- End stop for the lift of a robot's 20 mm tool shaft. A rubber buffer on the shaft, 28 mm across, comes down on it if the shaft overruns.
- It stands on a belt pulley, whose top is z = 0, and turns with it at up to 3,300 rpm round the shaft.
- Pulley: top face 48 mm across, bore 25 mm. Six M4 screws, on a 36 mm circle, go through it into the nut below.
- At the lowest working position the buffer's face is at z = 83.3. It must not touch there, but must meet the stop within 2 mm more.
- Load: 390 N of drive and 7 kg of weight, about 460 N steady. An overrun at full speed, 1.1 m/s, also brings a blow of about 15 J: 4 J from the 7 kg, and 11 J from the turning nut, pulleys and motor.
- Above z = 55 a cover's neck leaves 41 mm across, and air must flow past.
- 3,000 a year.

The top stands at 82 mm, so the buffer meets it 1.3 mm after the end of the stroke.

The tube is 28 mm outside, like the buffer, and 22 mm inside, which leaves 1 mm round the shaft. Its section of 236 mm² carries the steady 460 N at 2 MPa. The blow is harder: if the buffer gives by only 3 mm, the force peaks at about 2 x (15 / 0.003 + 460) = 10,900 N, or 46 MPa. The alloy yields at about 240 MPa, so strength decides nothing here. The slim tube leaves more than 6 mm all round in the neck for the air.

At 3,300 rpm it must run true. A spigot of 24.97 mm, 2 mm long, centres it in the pulley's bore, and the whole part is turned round one axis.

The flange, 46 x 4 mm, has six 4.5 mm holes, so the pulley's own screws hold the tube as well. On their 36 mm circle the 7 mm heads pass the tube by 0.5 mm.

Aluminium 6061-T6 keeps the turning mass low. The holes are drilled after turning, and the part is anodised.

CAD program (CadQuery, mm):

```python
"""Stop tube. It stands on the lift pulley and takes the upper buffer's blow into the screw nut; z = 0 is its flange's underside."""

import cadquery as cq

STROKE = 170
CLEAR = {3: 3.4, 4: 4.5, 5: 5.5, 8: 9}
LEAD = 0.5  # lead-in chamfer of bores and spigots
PLAY = 0.03  # off the diameter of each pilot

SHAFT_Z = 116.5
SHAFT_L = 500
SHAFT_END = 30
SCREW_NUT = dict(z=270.5, ring=43, pcd=36, face=47, body=43, end=47)
LIFT_PULLEY = dict(face=11, height=30, hub=48, bore=25, pilot=25, nut=SCREW_NUT)
LIFT_PULLEY_Z = SCREW_NUT["z"] + SCREW_NUT["face"] - LIFT_PULLEY["pilot"]

BEARING_6804 = (20, 32, 7, 23.8)
COLLAR_H = 11
SHIM = (20.1, 28, 1.5)  # DIN 988, between a collar and the inner ring of its bellows bearing, and between a circlip and its buffer
LOWER_COLLAR_Z, UPPER_COLLAR_Z = SHAFT_Z + SHAFT_END, SHAFT_Z + SHAFT_L
CIRCLIP_T = 1.2
CIRCLIP_BACK = COLLAR_H + SHIM[2] + BEARING_6804[2]
CIRCLIP_Z = (LOWER_COLLAR_Z + CIRCLIP_BACK, UPPER_COLLAR_Z - CIRCLIP_BACK - CIRCLIP_T)
SHAFT_BUFFER_H = 18.5
LIFT_OVERRUN = 1.3
BUFFER_SHIM_Z = (CIRCLIP_Z[0] + CIRCLIP_T, CIRCLIP_Z[1] - SHIM[2])
SHAFT_BUFFER_Z = (*[BUFFER_SHIM_Z[0] + SHIM[2] + k * SHAFT_BUFFER_H for k in (0, 1)], BUFFER_SHIM_Z[1] - SHAFT_BUFFER_H)
STOP_TUBE_D, STOP_TUBE_BORE, STOP_FLANGE_D, STOP_FLANGE_T, STOP_SPIGOT_L = 28, 22, 46, 4, 2
STOP_TUBE_Z = LIFT_PULLEY_Z + LIFT_PULLEY["height"]
STOP_TUBE_H = SHAFT_BUFFER_Z[2] - STROKE - LIFT_OVERRUN - STOP_TUBE_Z


r, inside, spigot, flange = STOP_TUBE_D / 2, STOP_TUBE_BORE / 2, (LIFT_PULLEY["bore"] - PLAY) / 2, STOP_FLANGE_D / 2
tube = (
    cq.Workplane("XZ")
    .polyline([
        (inside, -STOP_SPIGOT_L),
        (spigot - LEAD, -STOP_SPIGOT_L),
        (spigot, LEAD - STOP_SPIGOT_L),
        (spigot, 0),
        (flange, 0),
        (flange, STOP_FLANGE_T),
        (r, STOP_FLANGE_T),
        (r, STOP_TUBE_H - LEAD),
        (r - LEAD, STOP_TUBE_H),
        (inside, STOP_TUBE_H),
    ])
    .close()
    .revolve(360, (0, 0, 0), (0, 1, 0))
)
holes = (
    cq.Workplane("XY")
    .polarArray(SCREW_NUT["pcd"] / 2, 0, 360, 6)
    .circle(CLEAR[4] / 2)
    .extrude(STOP_FLANGE_T)
)

result = tube.cut(holes)
```
